This handle is the frame of a pair of locking pliers. Positions are x rearward from the moving jaw's pivot and y up from the adjusting screw's axis.

- Fixed jaw, 6.6 mm thick: 6 mm rivets at (-14.6, 1.4) and (15.6, 1.0).
- Moving jaw, 6.4 mm thick: 6 mm rivet at (0, -9.5). It swings out below.
- Threaded sleeve, 13 mm across, on the axis from x = 141 to 155, to be held for good.
- Toggle link, 6 mm thick: it enters from below at up to 40°. Its tail, 5.2 mm in radius, slides along the axis from x = 106 to 131 and carries a cross pin 3 mm thick and 10 mm long that must stay in.
- Return spring: hooks on at (66.5, 7.8) and pulls forward with up to 26 N.
- Worst load: the tail pushes 8.0 kN rearward on the screw and 2.4 kN upward at x = 131.
- Behind x = 45, stay within 20 mm wide and 28 mm deep, for a soft grip.
- Oil and rain; 200,000 a year.

The frame must hold two jaws between flat cheeks, guide a sliding tail and resist bending, all at low mass. One pressed channel of 2 mm 16MnCr5 does this, case hardened and nickel plated.

The cheeks stand 6.7 mm apart at the jaws. The channel then widens gradually to 15 mm outside, which gives the link's tail a guide 11 mm wide and 10.5 mm high inside. From x = 78 the lips close to a 6.6 mm slot: the 6 mm link passes, the 10 mm pin can't. The rear is rolled round the sleeve and brazed to it.

Bending decides the depth. At x = 45 the upward 2.4 kN acts 86 mm away, giving 206 N·m. The channel is about 24 mm deep there, and bending plus tension come to about 555 MPa, which mild sheet wouldn't carry.

A tab 2.4 mm wide is lanced from the back and bent 38° inward for the spring, so it needs no extra piece.

CAD program (FreeCAD, mm):

```python
"""Fixed handle."""

import FreeCAD as App
import Part
from FreeCAD import Vector
from math import atan2, cos, degrees, hypot, radians, sin

A = (0, -9.5)
BITE_ANGLE = 5.5  # the line on which the tips meet
SHEET, JAW_T, LINK_T = 2, 6.4, 6
CHANNEL = JAW_T + 0.3
HANDLE_W, BACK_R = CHANNEL + 2 * SHEET, 5
RIVET_HOLE = 6.15
TANG_RIVETS = [(-13.5, 12.3), (16.5, 9)]
CROWN, CROWN_R, CROWN_SWEEP = (-14, 14.4), 300, (4, -7)
GUIDE_X, GUIDE_END, GUIDE_W, GUIDE_H, GUIDE_R, LIP_X, LIP_GAP = 101, 135, 15, 14.5, 4.5, 78, LINK_T + 0.6
SLEEVE_X, SLEEVE_L, SLEEVE_D = 141, 14, 13
FRAME_END, WRAP_D = SLEEVE_X + SLEEVE_L, SLEEVE_D + 0.1 + 2 * SHEET
WAIST = [(45, -12.2, 160), (86, -10.2), (GUIDE_X, -8), (160, -8.8)]  # deep where the clamping load bends it most
CHEEK = [(-28, 18), (-25.2, -3, 60), (-15.5, -26.3, 16), *WAIST, (160, 18)]
OPEN = -40  # an underside so far down that the trimmed channel stays open
TAB, TAB_W, TAB_L, TAB_ANGLE = (61, 10.8), 2.4, 9.5, 38
FRAME_ROWS = [(37, 11.7, OPEN, 13.1, 6.2), (45, 11.4, OPEN, 14, 6.6), (53, 11.1, OPEN, 14.6, 6.9), (*TAB, -26, 14.9, 7),
              (LIP_X, 10, -17, GUIDE_W, 7), (88, 9.3, -9.9, GUIDE_W, 6.5),
              *((x, GUIDE_H / 2, -GUIDE_H / 2, GUIDE_W, GUIDE_R) for x in (GUIDE_X, GUIDE_END)),
              *((x, WRAP_D / 2, -WRAP_D / 2, WRAP_D, WRAP_D / 2 - 0.1) for x in (SLEEVE_X, FRAME_END))]
Z_AXIS = Vector(0, 0, 1)


def polar(length, angle, origin=(0, 0)):
    return origin[0] + length * cos(radians(angle)), origin[1] + length * sin(radians(angle))


def turned(point, angle, origin=(0, 0)):
    return polar(hypot(*point), degrees(atan2(point[1], point[0])) + angle, origin)


FRAME_RIVETS = [*(turned(place, BITE_ANGLE, A) for place in TANG_RIVETS), A]


def prism(corners, width=40):
    """A plate with straight sides, each corner rounded by its radius."""
    points = [Vector(corner[0], corner[1], -width / 2) for corner in corners]
    body = Part.Face(Part.makePolygon(points + points[:1])).extrude(Vector(0, 0, width))
    for x, y, radius in (corner for corner in corners if len(corner) > 2):
        place = Vector(x, y, 0)
        edge = min(body.Edges, key=lambda e: e.CenterOfMass.distanceToPoint(place))
        body = body.makeFillet(radius, [edge])
    return body


def channel_section(x, top, under, width, radius, inset=0):
    radius -= inset
    high, low = top - inset - radius, under + inset + radius
    side = width / 2 - inset - radius
    centres = [(high, side), (low, side), (low, -side), (high, -side)]
    arcs = [
        [Vector(x, *polar(radius, 90 * i + angle, centre)) for angle in (0, 45, 90)]
        for i, centre in enumerate(centres)
    ]
    edges = []
    for arc, following in zip(arcs, arcs[1:] + arcs[:1]):
        edges += [Part.Arc(*arc).toShape(), Part.makeLine(arc[2], following[0])]
    return Part.Wire(edges)


def frame_form(rows, inset=0):
    """The fixed handle's outside, or with an inset its inside: a crowned front, then the rows."""
    centre = Vector(CROWN[0], CROWN[1] - CROWN_R, 0)
    last = channel_section(*CROWN, OPEN, HANDLE_W, BACK_R, inset).rotated(centre, Z_AXIS, CROWN_SWEEP[1])
    front = Part.Face(last).revolve(centre, Z_AXIS, CROWN_SWEEP[0] - CROWN_SWEEP[1])
    back = Part.makeLoft([last, *(channel_section(*row, inset) for row in rows)], True, True)
    return front.fuse(back)


def frame_channel(rows):
    rivets = [Part.makeCylinder(RIVET_HOLE / 2, 80, Vector(x, y, -40)) for x, y in FRAME_RIVETS]
    # the spring's tab, lanced from the back
    window = Part.makeBox(TAB_L, 2 * SHEET, TAB_W, Vector(TAB[0], TAB[1] - 2 * SHEET, -TAB_W / 2))
    tab = Part.makeBox(TAB_L, SHEET, TAB_W, Vector(TAB[0], TAB[1] - SHEET, -TAB_W / 2))
    tab = tab.rotated(Vector(*TAB, 0), Z_AXIS, -TAB_ANGLE)
    return (
        frame_form(rows)
        .cut(frame_form(rows, SHEET))
        .common(prism(CHEEK))
        .cut([*rivets, window])
        .fuse(tab)
    )


lip_gap = Part.makeBox(FRAME_END - LIP_X, -OPEN, LIP_GAP, Vector(LIP_X, OPEN, -LIP_GAP / 2))

result = frame_channel(FRAME_ROWS).cut(lip_gap).removeSplitter()
Part.show(result)
```
